Enclose the left side and both ends of a three-motor drive. Datum: near left bottom corner; x across, y along, z up.

A back plate's top is at z = 2.5, a front panel's underside at z = 176.5, and a heat sink closes the right side at x = 73; the enclosure is 270 long. M3 screws come through the back plate at x = 8.5, y = 40, 135, 230. The panel has M3 nuts behind the left wall at y = 18, 64, 141, z = 168.5.

The control board's back is at x = 6, on M3 points at y = 40, 139, 260, z = 52 and 150. Its plugs need openings (x, z, width x height): near end (13.9, 101) 16 x 48, (14.3, 63) 13.6 x 16.4, (9.6, 142) 9 x 15 for a mini USB plug; far end (13.1, 66) 13 x 10.

There is no fan, and mains voltage inside. Provide an M5 earth point. 100 a year.

Three walls and a fixing edge can come from one blank, so I laser cut and bend 1.2 mm DC01. The left wall is the middle of the blank, and the two ends fold from it and reach the heat sink at x = 73. A 14 mm lip folds in at the bottom and lies on the back plate. It stops short of the ends, with relief, so that the bends don't collide.

The sheet is too thin to tap. The lip and the board's six points get 4.2 mm holes for clinched M3 nuts and standoffs. The three panel screws pass through 3.4 mm holes into the panel's own nuts.

Without a fan, air has to pass from end to end. Each end has 36 slots of 10 x 4 mm, low enough to keep fingers off the mains. The plug openings are cut in the same pass, and a 5 mm hole in the far end takes the earth stud, away from the plugs.

The mini USB opening has to pass the plug's moulded body, which is about 8 mm thick, and not just the socket. It is 9 mm wide about the socket's middle at x = 9.6, so it spans 5.1 to 14.1 and leaves the body 0.5 mm on each side. A 7 mm opening from the board's face, x = 7.6 to 14.6, would start 2.5 mm too far right, and the body would strike the wall before the plug is home.

The part in FreeCAD (millimetres):

```python
"""Drive case. Left wall, both ends and a lip for the back plate, from one blank."""

import FreeCAD as App
import Part
from FreeCAD import Vector
from math import sqrt

CLEAR = {3: 3.4, 4: 4.5, 5: 5.5, 6: 6.6}
DRIVE_L = 270
DRIVE_H = 178
BACK_T = 2.5
CASE_W, CASE_T, PANEL_T, BEND_R = 73, 1.2, 1.5, 1.5
Z_PANEL = DRIVE_H - PANEL_T
CASE_LIP = 14
PANEL_LIP_IN = 6
LIP_SCREWS = [(8.5, y) for y in (40, 135, 230)]  # back plate to case
SIDE_SCREWS = [(y, Z_PANEL - 8) for y in (18, 64, 141)]  # case to panel
VENT_W, VENT_H, VENT_PITCH, VENT_Z = 10, 4, 10, 19
VENT_COLUMNS = {15: 3, 30: 3, 45: 15, 60: 15}  # x: rows
VENTS = [(x, VENT_Z + k * VENT_PITCH) for x, rows in VENT_COLUMNS.items() for k in range(rows)]
STUD_HOLE = 5
CASE_STUD = (27, 100)
SINK_H = Z_PANEL - BACK_T
BOARD_T = 1.6
CONTROL_H = 129
CONTROL_Z = 46
CONTROL_X = 6
CONTROL_HOLES = [(y, z) for y in (40, 139, 260) for z in (CONTROL_Z + 6, CONTROL_Z + CONTROL_H - 25)]
PORT_X = CONTROL_X + BOARD_T + 6.3  # middle of the sockets that stand on the control board
IO_Z, NETWORK_Z, USB_Z = 101, 63, 142
END_PORTS = [(PORT_X, IO_Z, 16, 48), (PORT_X + 0.4, NETWORK_Z, 13.6, 16.4), (CONTROL_X + BOARD_T + 2, USB_Z, 9, 15)]  # x, z, width, height; the last passes a USB plug's moulded body
THERMAL_Z = 66
FAR_PORT = (CONTROL_X + BOARD_T + 5.5, THERMAL_Z, 13, 10)


def make_fold(corner, thickness, leg_x, leg_z):
    """The section of a right-angled bend in the XZ plane: its outer corner, and its legs' signed lengths."""
    (x, z), sx, sz = corner, 1 if leg_x > 0 else -1, 1 if leg_z > 0 else -1

    def at(along_x, along_z):
        return Vector(x + sx * along_x, 0, z + sz * along_z)

    leg_x, leg_z = abs(leg_x), abs(leg_z)
    r = BEND_R + thickness
    mid_out = r - r * sqrt(0.5)
    mid_in = r - BEND_R * sqrt(0.5)
    legs = Part.makePolygon([at(r, 0), at(leg_x, 0), at(leg_x, thickness), at(r, thickness)]).Edges
    bend_in = Part.Arc(at(r, thickness), at(mid_in, mid_in), at(thickness, r)).toShape()
    legs_up = Part.makePolygon([at(thickness, r), at(thickness, leg_z), at(0, leg_z), at(0, r)]).Edges
    bend_out = Part.Arc(at(0, r), at(mid_out, mid_out), at(r, 0)).toShape()
    return Part.Face(Part.Wire(legs + [bend_in] + legs_up + [bend_out]))


def upright_edges(shape, x):
    """The full-height edges that stand at x."""
    return [e for e in shape.Edges if abs(e.CenterOfMass.x - x) < 1e-5 and abs(e.Length - SINK_H) < 1e-5
            and e.BoundBox.ZLength > SINK_H - 0.01]


def side_hole(y, z, d):
    """A hole through the left wall."""
    return Part.makeCylinder(d / 2, CASE_T, Vector(0, y, z), Vector(1, 0, 0))


def end_opening(x, z, width, height, y=0):
    """A rectangular opening through the end wall that starts at y."""
    return Part.makeBox(width, CASE_T, height, Vector(x - width / 2, y, z - height / 2))


LIP_RELIEF = 1.6
CLINCH_HOLE = 4.2

outer = BEND_R + CASE_T
case = Part.makeBox(CASE_W, DRIVE_L, SINK_H, Vector(0, 0, BACK_T))
case = case.makeFillet(outer, upright_edges(case, 0))
inside = Part.makeBox(CASE_W, DRIVE_L - 2 * CASE_T, SINK_H, Vector(CASE_T, CASE_T, BACK_T))
inside = inside.makeFillet(BEND_R, upright_edges(inside, CASE_T))
case = case.cut(inside)

relief_in = PANEL_LIP_IN - LIP_RELIEF
case = case.cut(Part.makeBox(3 * CASE_T, DRIVE_L - 2 * relief_in, 2 * (outer + 1),
                             Vector(-1.5 * CASE_T, relief_in, BACK_T - outer - 1)))
lip = make_fold((0, BACK_T), CASE_T, CASE_LIP, outer + 1).extrude(Vector(0, DRIVE_L - 2 * PANEL_LIP_IN, 0))
lip.translate(Vector(0, PANEL_LIP_IN, 0))
case = case.fuse(lip).removeSplitter()

cuts = [Part.makeCylinder(CLINCH_HOLE / 2, CASE_T, Vector(x, y, BACK_T)) for x, y in LIP_SCREWS]
cuts += [side_hole(y, z, CLINCH_HOLE) for y, z in CONTROL_HOLES]
cuts += [side_hole(y, z, CLEAR[3]) for y, z in SIDE_SCREWS]

cuts += [end_opening(x, z, VENT_W, VENT_H) for x, z in VENTS]
cuts += [end_opening(*port) for port in END_PORTS]

far_y = DRIVE_L - CASE_T
cuts += [end_opening(x, z, VENT_W, VENT_H, far_y) for x, z in VENTS]
cuts.append(end_opening(*FAR_PORT, far_y))
cuts.append(Part.makeCylinder(STUD_HOLE / 2, CASE_T, Vector(CASE_STUD[0], far_y, CASE_STUD[1]), Vector(0, 1, 0)))
case = case.cut(cuts)

result = case
Part.show(result)
```
